A gripper's vacuum is made by a venturi. One part must hold the venturi and its valves, and join their air ways without hoses. Datum: the chassis floor it stands on, x from its middle.

- Floor openings: 30 mm for the silencer at x 18, 22 mm for the G1/4 air inlet at x 50; M5 screws from below at x ±36, y ±14.
- Venturi cartridge, 18 × 58 mm, jet downward, with suction ports 42 mm above its lower end. A G1/2 silencer with an 8 mm stud shuts it in.
- Two screw-in valves, M16 × 1, with 30 mm coils. Air enters 17 mm below their seat and leaves by a 10 mm nose, 30 mm below it. One feeds the venturi, the other blows into the vacuum line.
- G1/4 hose outlet and G1/4 pressure sensor on the vacuum side.
- 5.5 bar. Room: x −100 to 78, 68 mm deep, 200 mm high with valves.
- 400 a year.

Everything hangs on two cross holes. Compressed air runs at height 83.5 mm, past the side ports of both valves. Vacuum runs at 50 mm, past the outlet, the blow-off valve's bore and the venturi's suction ports. Each is drilled from one end, 83 mm deep. A plug shuts the air hole, and the sensor itself shuts the vacuum hole.

The block is 130 × 40 × 100 mm, sawn from 6061-T6 bar, then milled and drilled. The vacuum valve stands right over the venturi, so its nose feeds the jet directly. The valves are 36 mm apart, which leaves 6 mm between their coils.

The 18 mm venturi bore and the 10 mm nose bores are reamed, because O-rings seal in them. A sharp edge at the start of these bores could cut the O-rings as they go in, so each has a lead-in at 20° to its axis, 1.4 mm long: from 19 mm down to 18, and from 11 mm down to 10. That leaves 5.9 mm of reamed bore round the end of each valve's nose. The edge where the vacuum hole breaks into the venturi bore is rounded to a 0.5 mm radius, since the cartridge's upper O-ring passes it. The venturi bore leaves 11 mm of wall on each side, ample for 5.5 bar.

CAD program (CadQuery, mm):

```python
"""Ejector block."""

from math import radians, tan
import cadquery as cq

G14, G12 = 13.16, 20.96  # G1/4 and G1/2 pipe threads
EJECTOR = (130, 40, 100)
EJECTOR_SCREWS = [(x, y) for x in (-36, 36) for y in (-14, 14)]
OUTLET_X, BLOW_X, VENTURI_X, INLET_X = -50, -18, 18, 50
GALLERY, AIR_Z, SUCTION_Z, PORT_DEPTH = 10, 83.5, 50, 12  # the two cross holes: compressed air to both valves, and vacuum
VENTURI_D = 18
VENTURI_TOP = 66
CAVITY_D = 16
CAVITY_PITCH = 1
CAVITY_THREAD = 11
CAVITY_DEPTH = 22
LEAD_IN, EDGE_R = 0.5, 0.5  # for the O rings: the lead-in of each reamed bore, a side, and the radius on the vacuum hole's edge

drop = EJECTOR[2] - SUCTION_Z + 1
lead_in_length = LEAD_IN / tan(radians(20))  # lead-ins, at 20 degrees to the axis
cavity_r = (CAVITY_D - CAVITY_PITCH) / 2
nose_start = CAVITY_DEPTH + (CAVITY_D - CAVITY_PITCH - GALLERY - 2 * LEAD_IN) / 2 * tan(radians(20))  # on the cavity's drill point

# a valve's cavity, down from the top of the block
valve = (
    cq.Workplane("XZ")
    .polyline([
        (0, 0),
        (CAVITY_D / 2, 0),
        (CAVITY_D / 2, -CAVITY_THREAD),
        (cavity_r, -CAVITY_THREAD),
        (cavity_r, -CAVITY_DEPTH),
        (GALLERY / 2 + LEAD_IN, -nose_start),
        (GALLERY / 2, -nose_start - lead_in_length),
        (GALLERY / 2, -drop),
        (0, -drop),
    ])
    .close()
    .revolve(360, (0, 0, 0), (0, 1, 0))
)

# the venturi's bore, up from the underside; it ends in the drill's point
drill_r, drill_top = (VENTURI_D - 0.5) / 2, VENTURI_TOP + 0.5
venturi = (
    cq.Workplane("XZ")
    .polyline([
        (0, 0),
        (G12 / 2, 0),
        (G12 / 2, PORT_DEPTH + 2),
        (VENTURI_D / 2 + LEAD_IN, PORT_DEPTH + 2),
        (VENTURI_D / 2, PORT_DEPTH + 2 + lead_in_length),
        (VENTURI_D / 2, VENTURI_TOP),
        (drill_r, VENTURI_TOP),
        (drill_r, drill_top),
        (0, drill_top + drill_r * tan(radians(20))),
    ])
    .close()
    .revolve(360, (0, 0, 0), (0, 1, 0))
)

block = (
    cq.Workplane("XY")
    .box(*EJECTOR, centered=(True, True, False))
    .cut(valve.translate((BLOW_X, 0, EJECTOR[2])))
    .cut(valve.translate((VENTURI_X, 0, EJECTOR[2])))
    .cut(venturi.translate((VENTURI_X, 0, 0)))
)

# the outlet from the top, the inlet and the screws from below
block = (
    block
    .copyWorkplane(cq.Workplane("XY", origin=(OUTLET_X, 0, EJECTOR[2])))
    .cboreHole(GALLERY, G14, PORT_DEPTH, drop)
    .copyWorkplane(cq.Workplane("YX", origin=(INLET_X, 0, 0)))
    .cboreHole(GALLERY, G14, PORT_DEPTH, AIR_Z + 1)
    .copyWorkplane(cq.Workplane("XY"))
    .pushPoints(EJECTOR_SCREWS)
    .circle(5 / 2)
    .cutBlind(13)
)

# the two cross holes: a plug shuts the mouth of the compressed air, and the sensor that of the vacuum
cross_depth = EJECTOR[0] / 2 + VENTURI_X
block = (
    block
    .copyWorkplane(cq.Workplane("YZ", origin=(EJECTOR[0] / 2, 0, AIR_Z)))
    .cboreHole(GALLERY - 1, G14, PORT_DEPTH, cross_depth)
    .copyWorkplane(cq.Workplane("ZY", origin=(-EJECTOR[0] / 2, 0, SUCTION_Z)))
    .cboreHole(GALLERY - 1, G14, PORT_DEPTH, cross_depth)
)

# the venturi's upper O ring passes the vacuum hole
near_bore = cq.selectors.BoxSelector(
    (VENTURI_X - VENTURI_D / 2 - 0.1, -GALLERY / 2, SUCTION_Z - GALLERY / 2),
    (VENTURI_X - 0.1, GALLERY / 2, SUCTION_Z + GALLERY / 2),
)
result = block.edges(near_bore).fillet(EDGE_R)
```
